A 25 mm pin holds the rear clevis of an air cylinder to its lug. Design the small piece that stops the pin from wandering out either way.

From the pin's axis: the pin has a groove 4.4 wide and 19 across at its root, lying against the clevis's flat outer face. That face has two M6 threads, 22 toward the cylinder and 28 apart. It is 40 wide between bevelled edges and ends in a fillet that begins at 38.5. Heads of M12 screws, 18 across, stand beyond the face's edges from 28 onward, centred 33.5 to each side and 8.5 out from the face.

The cylinder's force crosses the pin and does not reach this piece. It must come out with a hex key and without moving the pin. Two per arm, 300 a year.

Only vibration and the pin's own weight push on it, so a flat plate is enough: 4 mm S235, cut by laser, tumbled and blackened. It lies in the 4.4 mm groove with 0.4 to spare.

Its straight edge sits 9.8 from the pin's axis. That is 0.3 clear of the groove's root and 2.7 inside the pin's surface, enough to hold it both ways. The edge needs no hollow for the pin, so the outline is a plain rectangle, 20.2 x 44, with 3 mm corners and two 6.6 mm holes.

The far end decides whether it can be removed. It lies at 30 from the axis. With the screws out, the plate slides 6 mm toward the cylinder to leave the groove, ends at 36, and still clears the fillet at 38.5. At 44 wide it also keeps about 3 mm from the M12 heads.

CAD program (CadQuery, mm):

```python
"""Rear keeper."""

import cadquery as cq

CLEAR = {6: 6.6, 8: 9, 10: 11, 12: 13.5, 16: 17.5}
PIN_GROOVE = 19
KEEPER_T = 4
KEEPER_WIDTH = 44
KEEPER_PITCH = 28
KEEPER_END = 8
REAR_KEEPER = 22
SIDES = (-1, 1)

reach = REAR_KEEPER

edge = PIN_GROOVE / 2 + 0.3
plate = (
    cq.Workplane("XY")
    .box(reach + KEEPER_END - edge, KEEPER_WIDTH, KEEPER_T, centered=(False, True, False))
    .translate((edge, 0, 0))
    .edges("|Z")
    .fillet(3)
)
holes = (
    cq.Workplane("XY")
    .pushPoints([(reach, side * KEEPER_PITCH / 2) for side in SIDES])
    .circle(CLEAR[6] / 2)
    .extrude(KEEPER_T)
)

result = plate.cut(holes)
```
